A spin-on oil separator is screwed to its aluminium head by this hollow stud. The separator is changed every 4,000 hours, and the stud must then stay in the head.

- Datum: the head's flat top, on which the separator's gasket seals.
- Head: M24 x 1.5 thread, 14.5 mm deep. A flow groove in the top begins 16 mm from the axis. A drain hole of 5 mm enters the side of the bore 17 mm down and must stay open.
- Separator: M24 x 1.5 thread from 2 to 14 mm above the datum; gasket 71 mm outside.
- A 16 mm standpipe runs through the middle. Separated oil has to run down round it to the drain hole.
- Pressure up to 14 bar, air and oil up to 110 °C, some condensation when cold.
- 800 a year are needed.

Two threads and a bore, all round one axis: that is bar work on a lathe, in free-cutting steel, zinc-plated against condensation.

The 18 mm bore leaves 1 mm round the standpipe for the oil. The lower end reaches 12 mm into the head and stops short of the drain hole.

A collar, 27 mm wide and 1.5 mm thick, is drawn down on the head's top. With thread compound it keeps the stud in place when the separator is unscrewed. It stays inside the flow groove and 0.5 mm below the separator's plate. There is no hexagon, as a stud driver on the upper thread can run the stud in.

Beside the collar each thread has a 3 mm run-out of 21.8 mm, so that both threads screw fully home. These are the weakest sections, with 119 mm². At 14 bar the separator pulls with 1.4 · π/4 · 71² = 5.5 kN, which makes 47 MPa before tightening.

The upper end stands 16 mm high, past the separator's last thread.

The part in CadQuery (millimetres):

```python
"""Separator nipple."""

import cadquery as cq

M24 = (24, 1.5, 12)  # d, pitch, stud
RELIEF = 3  # a thread's run-out
NIPPLE_H = 16
NIPPLE_COLLAR = 1.5


def make_nipple(thread, collar, inside, edge=0.3):
    d, pitch, stud = thread
    body = (
        cq.Workplane("XY", origin=(0, 0, -stud))
        .circle(d / 2)
        .extrude(stud + NIPPLE_H)
        .edges("%CIRCLE")
        .chamfer(edge)
    )
    # The run-out of the outside threads, on both sides of the collar
    relief = (
        cq.Workplane("XY", origin=(0, 0, -RELIEF))
        .circle(d / 2 + 1)
        .circle(round(d - 1.5 * pitch, 1) / 2)
        .extrude(NIPPLE_COLLAR + 2 * RELIEF)
    )
    flange = cq.Workplane("XY").circle(collar / 2).extrude(NIPPLE_COLLAR).edges("%CIRCLE").chamfer(edge)
    bore = cq.Workplane("XY", origin=(0, 0, -stud)).circle(inside / 2).extrude(stud + NIPPLE_H)
    return body.cut(relief).union(flange).cut(bore)


result = make_nipple(M24, 27, 18)
```
